- A plain adjuster that closes a strap loop round a thigh or a boot.
- Straps: webbing 25 mm wide and 1.5 mm thick. One end comes from each side, turns round the buckle, and lies back on itself.
- A tail carries a 1 mm hook tape, so it is 2.5 mm thick when threaded. It must pass while the other strap is already in place.
- Datum: the line of the strap, midway between the two ends. The buckle lies on the side of this line away from the wearer.
- Load: a hard pull by hand, taken as 100 N along the strap.
- It lies outside on the thigh or boot, where it can catch, so it must be flat and without sharp edges.
- Used indoors, with sweat.
- Four per product, so 80,000 a year.

No tongue or spring is needed, because the tails stick down on their own straps. Two bars joined by two rails are enough, moulded in PA6-GF30 and parted through the bars' axes.

- **Bars:** 5.5 × 3.6 mm with fully rounded edges, so that the webbing turns without a crease. The longer side lies along the pull. While a tail is pulled tight with 100 N, both its runs draw at the bar, with up to 200 N together. Over the 26.2 mm span this gives 200 × 26.2 / 8 = 655 N mm; on a section modulus of 12.5 mm³ that is 52 MPa, about half of the 100 MPa or so that moist PA6-GF30 bears.
- **Width inside:** 26.2 mm, which leaves 0.6 mm on each side of the strap.
- **Gap between bars:** 6.4 mm. With one strap of 1.5 mm in place, 4.9 mm remains for a tail 2.5 mm thick.
- **Rails:** 4 mm wide, 4.6 mm thick and 19.4 mm long, with rounded corners. They stand only 0.5 mm proud of the bars on each face, so the buckle lies flat. With only the corners of their outline rounded, the edges round both faces of each rail would be square and could catch or scratch, so these edges have a radius of 0.4 mm. It ends about 0.1 mm above the bars' faces, clear of where the bars join the rails.

CAD program (CadQuery, mm):

```python
"""Strap buckle. A plain loop of two rails and two bars, round which the strap's ends turn. Origin on the strap's line."""

import cadquery as cq

DRAFT = 0.6
WEB_T = 1.5
STRAP_W = 25
BUCKLE_BAR, BUCKLE_BAR_W, BUCKLE_PITCH, BUCKLE_RAIL = 3.6, 5.5, 5, (4, 4.6)
BUCKLE_BAR_Y = -(BUCKLE_BAR + WEB_T) / 2 - 0.05

(rail_w, rail_t), inside = BUCKLE_RAIL, STRAP_W / 2 + 0.6
middle = BUCKLE_PITCH + (BUCKLE_BAR_W - BUCKLE_BAR) / 2

bars = (
    cq.Workplane("XY", origin=(0, BUCKLE_BAR_Y, -inside - 1))
    .pushPoints([(-middle, 0), (middle, 0)])
    .slot2D(BUCKLE_BAR_W, BUCKLE_BAR)
    .extrude(2 * (inside + 1))
)

# Each rail is drafted both ways from its middle
rail = (
    cq.Workplane("XZ", origin=(0, BUCKLE_BAR_Y, inside + rail_w / 2))
    .placeSketch(cq.Sketch().rect(2 * middle + BUCKLE_BAR_W + 2, rail_w).vertices().fillet(1.5))
    .extrude(rail_t / 2, taper=DRAFT)
    .mirror("XZ", (0, BUCKLE_BAR_Y, 0), union=True)
)

buckle = bars.union(rail).union(rail.mirror("XY"))
# The edges round both faces of each rail, which could catch or scratch; the radius ends above the bars' faces
buckle = buckle.faces("<Y or >Y").edges().fillet(0.4)

result = buckle
```
